An eyelash curler is squeezed between thumb and finger. Each of its two arms ends in bare steel wire and needs a comfortable handle; 1,000,000 handles are needed a year, and the same one should fit both arms.

Measured from the handle's mouth:
- The arm is two 2.4 mm round wires side by side, touching, and reaches 25 mm in.
- On the inner side, a 0.9 mm spring wire lies in the valley between them. Its tip needs a stop 15 mm in, and must find its way there during assembly.
- The finger presses with up to 15 N, about 33 mm in.
- Shut, the arms' centrelines are 27 mm apart at the mouths and spread by 11 degrees. The handles must not touch.
- The tool's tray allows 50 mm of length.
- The handle must not twist or slide off in damp fingers. It meets make-up and skin oil.

Holding on without glue or screws calls for a material that stretches over the wires yet feels firm. A TPE of about 45 Shore D does that, injection moulded with a sliding core for the socket.

The blind socket is 25 mm deep, with two joined bores of 2.2 mm, so it is 0.2 mm tight on each wire. Two wires side by side also stop the handle turning. A shallow recess at the mouth helps the wires start.

On the inner side, a groove tapers from 2.2 to 1.2 mm wide and ends 15 mm in. It guides the spring's tip and gives it a floor to stand on.

Outside, the shape grows from 8.5 mm wide at the mouth to 21.8 mm at 33 mm, where the finger presses, and ends at 45 mm. The thumb side is nearly flat and the tip curves outward. The inner side stands at most 4.2 mm from the wires' middle, so about 19 mm stays open between the handles when shut.

CAD program (FreeCAD, mm):

```python
"""Grip."""

import FreeCAD as App
import Part
from FreeCAD import Vector

WIRE = 2.4
TIP_AT = 15  # each tip lies in the valley between two wires and stands on the floor of its grip's groove
GRIP_ROWS = [(0, 8.5, -3.1, 3.3), (0.6, 10, -3.7, 4.1), (2, 11.2, -4.1, 4.5), (5, 12.1, -4.2, 4.5), (10, 13.9, -4.1, 4.4),
             (16, 16.4, -3.9, 4.1), (22, 18.8, -3.5, 3.8), (28, 21, -2.9, 4), (33, 21.8, -1.9, 4.9), (37, 20.8, -0.6, 6.1),
             (40, 18, 0.8, 7.2), (42.5, 13.8, 2.4, 8), (44, 9.1, 3.9, 8.3), (44.9, 4, 5.7, 7.9)]
THUMB_CURVE, INNER_CURVE, WIDEST_AT = (1.1, 0.9, 1.05), (0.8, 0.5, 1.2), 0.6
MOUTH_W, MOUTH_H, MOUTH_DEPTH = 5.8, 3.4, 0.8
SOCKET, SOCKET_FIT, SOCKET_WAIST = 25, 0.2, 1.6
GROOVE_MOUTH, GROOVE_FLOOR = (2.2, 2.8), (1.2, 1.8)  # width and height of the funnel for the spring's tip


def grip_section(x, width, inner, outer):
    """Nearly flat under the thumb, rounded on the inner side; both halves lean in from the widest line."""
    mid, halves = inner + WIDEST_AT * (outer - inner), []
    for start, high, (side, shoulder, crown) in ((1, outer - mid, THUMB_CURVE), (-1, inner - mid, INNER_CURVE)):
        poles = [(1, 0), (0.98, side), (shoulder, crown), (-shoulder, crown), (-0.98, side), (-1, 0)]
        curve = Part.BezierCurve()
        curve.setPoles([Vector(x, start * y * width / 2, mid + z * high) for y, z in poles])
        halves.append(curve.toShape())
    return Part.Wire(halves)


def grip_body():
    return Part.makeLoft([grip_section(*row) for row in GRIP_ROWS], True, False, False, 8)


def groove_section(x, width, height):
    corners = [(-width / 2, -height), (width / 2, -height), (width / 2, 0), (-width / 2, 0), (-width / 2, -height)]
    return Part.makePolygon([Vector(x, y, z) for y, z in corners])


def grip_socket():
    along = Vector(1, 0, 0)
    wires = [Part.makeCylinder((WIRE - SOCKET_FIT) / 2, SOCKET, Vector(0, y, 0), along) for y in (-WIRE / 2, WIRE / 2)]
    waist = Part.makeBox(SOCKET, WIRE, SOCKET_WAIST, Vector(0, -WIRE / 2, -SOCKET_WAIST / 2))
    groove = Part.makeLoft([groove_section(0, *GROOVE_MOUTH), groove_section(TIP_AT, *GROOVE_FLOOR)], True, True)
    flat = MOUTH_W - MOUTH_H
    mouth = [Part.makeCylinder(MOUTH_H / 2, MOUTH_DEPTH, Vector(0, y, 0), along) for y in (-flat / 2, flat / 2)]
    mouth.append(Part.makeBox(MOUTH_DEPTH, flat, MOUTH_H, Vector(0, -flat / 2, -MOUTH_H / 2)))
    return waist.multiFuse(wires + [groove] + mouth).removeSplitter()


result = grip_body().cut(grip_socket())
Part.show(result)
```
